Design the seat for one pivot bearing of a tilting vessel, inside a welded frame of 50 mm square tube. The datum is the pivot axis.

- A post comes up from below, centred under the axis, and ends 70 mm below it. A level tube passes over, its underside 80 mm above.
- The bearing's square flange has four M14 screws at 105 x 105 mm. Its seat lies 4 mm inside the outer faces of the tubes.
- The vessel's shaft is fitted through this piece, and its flange is 100 mm across.
- A 30 mm pin, 150 mm behind the axis and level with it, holds the tilt gearbox. It takes 3,000 N up or down, 48 mm out from the seat.
- The bearing carries 2,000 N of weight. The gearbox rides on the shaft, so the pin's 3,000 N also comes back on the bearing, the opposite way: up to 5,000 N down in all.
- Free room runs from 130 mm in front of the axis to 350 mm behind it.
- 60 a year.

The bearing's 5,000 N acts only 22 mm out from the seat, which makes 110 Nm, and it sits right above the post; the gearbox pin governs. Its 3,000 N acts 48 mm out and twists the plate with about 145 Nm, so the plate should be welded to both the post and the tube above. I choose 12 mm stainless 304, laser cut, then tapped M14 right through, which gives six full threads.

The outline is 280 x 200 mm. It reaches 190 mm to the rear, leaving 25 mm of plate beyond the 30 mm pin, and 90 mm to the front. The top edge meets the upper tube. A notch 50.6 mm wide lets the plate straddle the post, so it can lie within the tubes' depth and be welded along both sides of the post.

The centre hole is 106 mm, so the shaft's flange passes with 3 mm all round. Between this hole and the notch 17 mm of plate remains.

CAD program (OpenSCAD, mm):

```openscad
// Bearing plate.

$fn = 96;

function grid(x, y) = [for (i = [-1, 1], j = [-1, 1]) [i * x, j * y]];

TUBE = 50;
PIVOT = 925;
TOP = 1055;
PAD_D = 100;
PLATE_BOLTS = grid(52.5, 52.5);
PLATE_T = 12;

module post_slot() {
    translate([0, -70 - 100 / 2])
        square([TUBE + 0.6, 100], center = true);
}

module plate() {
    linear_extrude(PLATE_T)
        difference() {
            translate([50, TOP - TUBE - PIVOT - 200 / 2])
                offset(r = 10)
                    offset(delta = -10)
                        square([280, 200], center = true);
            post_slot();
            circle(d = PAD_D + 6);
            for (p = PLATE_BOLTS)
                translate(p)
                    circle(d = 14);
        }
}

plate();
```
